The left side of a chair's seat frame runs from the front leg to the back post. It carries the seat's edge and resists the back when a sitter leans. Measure back from the leg's rear face, and up from the floor.

- Leg: flat rear face with two 10 mm holes, 26 mm deep, at 358 and 392 mm, each taking half of a 50 mm dowel.
- Post: parallel front face 318 mm back, its centreline 30 mm nearer the chair's middle. It has a mortise 56 mm tall, 10 wide and 31 deep, centred at 375 mm.
- A 10 mm dowel crosses that mortise sideways, 14 mm behind the post's face, at 381 mm.
- Seat: rests on the top edge, at 410 mm.
- Two corner blocks send 4 mm screws 18 mm into the inner face, 50.7 and 239.3 mm back, at 398 mm.
- Loads: 650 N down, and 117 N m at the post.
- 300 a year, plus 300 mirrored.

The post end carries 117 N m each time a sitter leans back, so it gets a tenon that fills the mortise: 55.8 mm high, 9.8 thick and 30 long. In bending it sees about 26 MPa, against roughly 85 MPa for cherry. The crossing dowel passes through a 10.2 mm hole in it, near mid-height where bending stress is low, and locks it should the glue fail.

The leg end has little moment to hold, so two dowels are enough.

The rail is cherry, 70 x 22 mm, sawn from straight stock. It stands 5.4 degrees askew, so both ends are mitred to lie flat on leg and post. Tenon and dowel holes are square to those end faces, which lets the joints close in one straight push. The slanting dowel holes still leave about 3.5 mm of wood at their thinnest.

Screw pilots stop 3.5 mm short of the outer face.

CAD program (CadQuery, mm):

```python
"""Left rail.

The origin is the middle of the rail, 159 mm behind the leg's rear face and 375 mm above the floor.
y runs along the slanting rail towards the post, and z points up.
"""

import math
import cadquery as cq

WIDTH = 432
BACK_WIDTH = 372
FRAME_H = 410  # top of the legs, apron and side rails
LEG_W, LEG_D = 32, 34  # the posts are as wide as the legs
EDGE_R = 3  # eased edges
POST_Y = 352
RAIL_T = 22
SIDE_RAIL_H = 70
REAR_RAIL_BACK = 3
TENON_T, SHOULDER = 10, 7
RAIL_TENON_L = 30  # side rail into back post, where a dowel of the rear rail pins it
GLUE_PLAY, GLUE_ROOM, LEAD_IN = 0.2, 1, 1  # taken off a tenon; left under a tenon or dowel; a tenon's chamfer
DOWEL_D, DOWEL_L, DOWEL_IN_LEG = 10, 50, 25  # stock fluted dowel, in 10 mm holes
DOWEL_PITCH = 34  # between the two dowels of a joint
BLOCK_T = 24
BLOCK_SCREW_AT, BLOCK_SCREW_L, BLOCK_GRIP = 60, 40, 22
PILOT_D = 2.8
LEG_X, POST_X = (WIDTH - LEG_W) / 2, (BACK_WIDTH - LEG_W) / 2
SPLAY = math.degrees(math.atan2(LEG_X - POST_X, POST_Y - LEG_D))
SIDE_L = math.hypot(LEG_X - POST_X, POST_Y - LEG_D)
APRON_Y, REAR_RAIL_Y = EDGE_R + RAIL_T / 2, REAR_RAIL_BACK + RAIL_T / 2
SIDE_RAIL_Z, REAR_RAIL_Z = FRAME_H - SIDE_RAIL_H / 2, FRAME_H - BLOCK_T / 2
CLEAT_T = BLOCK_GRIP
CLEAT_Y = POST_Y + REAR_RAIL_BACK - CLEAT_T  # its front
RAIL_BORE = DOWEL_L - DOWEL_IN_LEG + GLUE_ROOM
RAIL_PILOT = BLOCK_SCREW_L - BLOCK_GRIP + 0.5
FRONT, REAR = -1, 1
LEFT = -1


def turned(at, angle):
    """A place turned about the vertical."""
    return cq.Location(at, (0, 0, 1), angle)


def side_at(hand, z):
    return turned((hand * (LEG_X + POST_X) / 2, (LEG_D + POST_Y) / 2, z), hand * SPLAY)


def block_at(end, hand):
    """The inner corner of two rails, level with their tops; y halves the angle."""
    y = APRON_Y + RAIL_T / 2 if end == FRONT else CLEAT_Y
    x = LEG_X - (y - LEG_D) * math.tan(math.radians(SPLAY)) - RAIL_T / 2 / math.cos(math.radians(SPLAY))
    return turned((hand * x, y, FRAME_H), hand * (90 + end * 45 + SPLAY / 2))


def block_angle(end):
    """Half the angle between the two rails."""
    return 45 + end * SPLAY / 2


def on_face(at, normal, along=(0, 0, 1)):
    return cq.Location(cq.Plane(at, along, normal))


def side_ends(hand):
    return [
        turned((0, end * SIDE_L / 2, 0), -hand * SPLAY) * on_face((0, 0, 0), (0, end, 0))
        for end in (FRONT, REAR)
    ]


def block_screw(end, hand):
    """In the chair: the screw into the side rail."""
    k = -end * hand
    screw = turned((0, 0, 0), -k * block_angle(end)) * on_face((0, BLOCK_SCREW_AT, -BLOCK_T / 2), (-k, 0, 0))
    return block_at(end, hand) * screw


def side_pilots(hand):
    return [side_at(hand, SIDE_RAIL_Z).inverse * block_screw(end, hand) for end in (FRONT, REAR)]


def rail_pin(hand):
    """On a side rail: where the rear rail's lower dowel passes through its tenon."""
    hole = on_face((hand * (POST_X - TENON_T / 2), POST_Y + REAR_RAIL_Y, REAR_RAIL_Z - DOWEL_PITCH / 2), (-hand, 0, 0))
    return side_at(hand, SIDE_RAIL_Z).inverse * hole


def tenon(place, height, length):
    return (
        cq.Workplane(cq.Plane(place))
        .slot2D(height - 2 * SHOULDER - GLUE_PLAY, TENON_T - GLUE_PLAY)
        .extrude(length)
        .faces(">Y")
        .edges()
        .chamfer(LEAD_IN)
    )


def side_bar(hand, thickness, height):
    """Its ends are mitred to lie flat on leg and post."""
    between = (
        cq.Workplane("XY")
        .box(10 * thickness, POST_Y - LEG_D, 2 * height)
        .rotate((0, 0, 0), (0, 0, 1), -hand * SPLAY)
    )
    return (
        cq.Workplane("XY")
        .box(thickness, 2 * SIDE_L, height)
        .edges("|Y")
        .fillet(EDGE_R)
        .intersect(between)
    )


hand = LEFT

front, rear = side_ends(hand)
dowel_holes = (
    cq.Workplane(cq.Plane(front))
    .pushPoints([(-DOWEL_PITCH / 2, 0), (DOWEL_PITCH / 2, 0)])
    .circle(DOWEL_D / 2)
    .extrude(-RAIL_BORE)
)
pin_hole = (
    cq.Workplane(cq.Plane(rail_pin(hand)))
    .circle((DOWEL_D + GLUE_PLAY) / 2)
    .extrude(LEG_W, both=True)
)

rail = (
    side_bar(hand, RAIL_T, SIDE_RAIL_H)
    .cut(dowel_holes)
    .union(tenon(rear, SIDE_RAIL_H, RAIL_TENON_L))
    .cut(pin_hole)
)
for pilot in side_pilots(hand):
    rail = rail.cut(cq.Workplane(cq.Plane(pilot)).circle(PILOT_D / 2).extrude(-RAIL_PILOT))

result = rail
```
